Users focus a microscope with a large knob on each side of its arm. This part is the shell that the hand turns; a gear train lies inside. Heights run outward from the rim next to the arm, where fixed parts come within 0.5 mm.

- Gears reach radius 21.3 mm at heights 12.2 to 14.8, and 20.9 mm at 15.1 to 17.6.
- A flat metal plate, 42.8 mm across, has its outer face at height 19.9. The shell is held against it by three M2.5 screws at radius 16.5 mm, at 80, 180 and 280°, with heads 5 mm across and 2 mm high.
- The fine knob turns separately: a 12.5 mm hub through the middle, and a disc 40.5 mm across from height 24.3. It should hide the screws.
- Adjusting screws beside the knob limit its radius to 27 mm.
- Torque: up to 1 N m by hand.
- 5 to 40 °C, wiped with 70% ethanol.
- 8,000 a year, two per microscope.

The gears set the size. They reach 21.3 mm from the axis, and the bore clears them by about 0.5 mm. With a wall of a little over 2 mm the knob comes to 49 mm at the rim and 47 mm at the outer end, inside the 27 mm radius allowed.

It is moulded in ABS, as 8,000 a year justify a tool. The outside and both hollows taper by 1.6 to 2.2 degrees, so the halves of the tool draw off either end. Wall and web are both about 2 mm thick, to limit sink marks.

The web lies on the metal plate at height 19.9. At 2 mm thick it leaves 0.4 mm between the screw heads and the fine knob's disc, which covers them. Its 14 mm hole clears the fine knob's hub.

A torque of 1 N m puts 1000 / (3 x 16.5) = 20 N on each screw, and asks for about 42 N at the fingers. Sixteen flutes, 0.6 mm deep near the rim and 0.8 mm at the outer end, give them grip.

The part in FreeCAD (millimetres):

```python
"""Coarse knob. A shell, screwed on the gear carrier."""

import FreeCAD as App
import Part
from FreeCAD import Vector
from math import cos, radians, sin

Z = Vector(0, 0, 1)


def polar(r, angle, z=0):
    return Vector(r * cos(radians(angle)), r * sin(radians(angle)), z)


def revolved(outside, inside):
    """A body about z from two rows of (diameter, z), both rising."""
    points = [Vector(d / 2, 0, z) for d, z in [*outside, *reversed(inside)]]
    section = Part.Face(Part.makePolygon([*points, points[0]]))
    return section.revolve(Vector(0, 0, 0), Z, 360)


def flutes(start, end, count, width, depth):
    """Round flutes along a tapered knob, between two (diameter, z); they open toward the end."""
    r = (width**2 / 4 + depth**2) / (2 * depth)
    a, b = (Vector(d / 2 + r - depth, 0, z) for d, z in (start, end))
    flute = Part.makeCone(r, r + 0.2, (b - a).Length + 1, a, b - a)
    return [flute.rotated(Vector(0, 0, 0), Z, 360 * (k + 0.5) / count) for k in range(count)]


KNOB_D, KNOB_H, KNOB_BORE = (49, 47), 25.5, (44.5, 43.2)
PLATE_Z = 18
PLATE_T = 1.9
KNOB_WEB = (PLATE_Z + PLATE_T, PLATE_Z + PLATE_T + 2)
PLATE_SCREWS = [polar(16.5, a, KNOB_WEB[0]) for a in (80, 180, 280)]

knob = revolved(
    [(KNOB_D[0], 0), (KNOB_D[1], KNOB_H)],
    [(KNOB_BORE[0], 0), (KNOB_BORE[1], KNOB_WEB[0]), (14, KNOB_WEB[0]), (14, KNOB_WEB[1]), (42.6, KNOB_WEB[1]), (42.8, KNOB_H)],
)
rim = [e for e in knob.Edges if isinstance(e.Curve, Part.Circle) and abs(e.Curve.Radius - KNOB_D[1] / 2) < 1e-4]
knob = knob.makeFillet(1.2, rim)
knob = knob.cut(flutes((KNOB_D[0] - 0.2, 3), (KNOB_D[1], KNOB_H), 16, 2.6, 0.6))
knob = knob.cut([Part.makeCylinder(2.9 / 2, KNOB_WEB[1] - KNOB_WEB[0], p) for p in PLATE_SCREWS])

result = knob
Part.show(result)
```
